A power-off brake clamps a steel disc between two ground steel plates. Each side of the disc needs a friction surface, the same part on both.

- Clamp force: 131 N new, 127 N at the wear limit.
- Each surface must hold at least 0.64 N m at standstill.
- The disc is 43 in diameter. On one side a 29 boss stands up from it.
- The plates are unbroken from 30.5 to 44 diameter.
- Room between disc and plate: 1.0 when clamped.
- The brake stops a turning shaft only in an emergency.
- Dry, up to 115 °C near the brake coil.
- 40,000 a year.

Holding at standstill needs a dependable static friction more than resistance to heavy wear. A resin-bonded friction compound, specified at 0.35 or more, is hot pressed to a plain ring with its parting line round the edge.

The ring is 43 outside, the full disc, and 36 inside. Its mean radius is 19.75, so at the wear limit it holds 0.35 x 127 x 0.01975 = 0.88 N m against the 0.64 asked. A ring filled in to the plates' 30.5 would lower the mean radius to 18.4 and the torque by 7 %.

The narrow ring still has 434 mm² of face, so pressure is only 131 / 434 = 0.30 MPa. It lies fully on the unbroken part of both plates.

Its thickness is the 1.0 available. Both sides are flat and alike, so it cannot be bonded the wrong way up.

CAD program (FreeCAD, mm):

```python
"""Lining."""

import FreeCAD as App
import Part
from FreeCAD import Vector

LINING_T = 1
DISC_D = 43
LINING_BORE = 36

outside = Part.makeCylinder(DISC_D / 2, LINING_T)
inside = Part.makeCylinder(LINING_BORE / 2, LINING_T)

result = outside.cut(inside)
Part.show(result)
```
